- Guides the piston rod of a small air gripper where it leaves the cylinder, seals it, and stops the piston at the end of its closing stroke.
- Rod: hardened and ground steel, 2.97 mm in diameter, 2 mm stroke at about 100 mm/s.
- Seat: a 4.5 H7 hole, 2.8 mm deep, through the cylinder's steel floor. Datum: that floor's upper face.
- The piston's hub, 5.5 mm across, must stop 2.4 mm above the datum, with up to 87 N.
- Below, a hook on the rod rises to 3.2 mm under the datum.
- Above, the chamber is 9.6 mm wide.
- Seal: stock O-ring, 2.8 × 1 mm, fitted from above. Up to 8 bar in the chamber, none below.
- The piece should be renewable without scrapping the floor. 3,000 a year.

A ground steel rod runs well in bronze, and a separate bush can be replaced. Shank, shoulder, bore and seal groove are turned in one chucking, so the rod and its seal share an axis; the flange is faced, and the bore's upper edge chamfered, in a second.

The shank is 0.02 mm over the 4.5 mm seat and is pressed in with sealant. It ends flush with the floor's underside, 0.4 mm clear of the hook.

A flange of 6.5 mm, 2.4 mm high, sits on the floor and is the stop. Both the piston's blows and the chamber pressure push it onto its seat, never out of it.

The O-ring groove is 4.6 mm across and 1.2 mm wide. It leaves 0.82 mm beside the rod for the 1 mm cord. It lies inside the flange, which keeps a guiding land 3 mm long below it and 0.6 mm above.

The O-ring is pushed in past the bore's upper edge, and a sharp edge can nick it. That edge therefore has a 0.2 mm chamfer, which takes the upper land from 0.8 mm to 0.6 mm.

The part in FreeCAD (millimetres):

```python
"""Rod bush. Pressed into the housing's floor with sealant: guides the rod, carries its seal and stops the piston"""

import FreeCAD as App
import Part
from FreeCAD import Vector

EDGE = 0.2  # broken edges
HOUSING_H = 12.8
HOOK_ROOM_Z = 10.0
BUSH_SEAT = 4.5  # H7
ROD_BORE, BUSH_PRESS = 3.0, 0.02  # pressing it in takes up half of the rod's play
BUSH_FLANGE_D, BUSH_H = 6.5, 2.4
ROD_GROOVE_D, ROD_GROOVE_W, ROD_GROOVE_Z = 4.6, 1.2, 1.0  # leaves lands of 3 below the seal and 0.6 above it
BUSH_SHANK = HOUSING_H - HOOK_ROOM_Z

shank = Part.makeCylinder((BUSH_SEAT + BUSH_PRESS) / 2, BUSH_SHANK, Vector(0, 0, -BUSH_SHANK))
flange = Part.makeCylinder(BUSH_FLANGE_D / 2, BUSH_H)
bore = Part.makeCylinder(ROD_BORE / 2, BUSH_SHANK + BUSH_H + 2, Vector(0, 0, -BUSH_SHANK - 1))
bush = shank.fuse(flange).removeSplitter().cut(bore)

ends = [e for e in bush.Edges
        if abs(e.CenterOfMass.z + BUSH_SHANK) < 1e-4 or abs(e.CenterOfMass.z - BUSH_H) < 1e-4]
bush = bush.makeChamfer(EDGE, ends)  # the bore's ends too: the O-ring goes in past the upper one

groove = Part.makeCylinder(ROD_GROOVE_D / 2, ROD_GROOVE_W, Vector(0, 0, ROD_GROOVE_Z - ROD_GROOVE_W / 2))
bush = bush.cut(groove)

result = bush
Part.show(result)
```
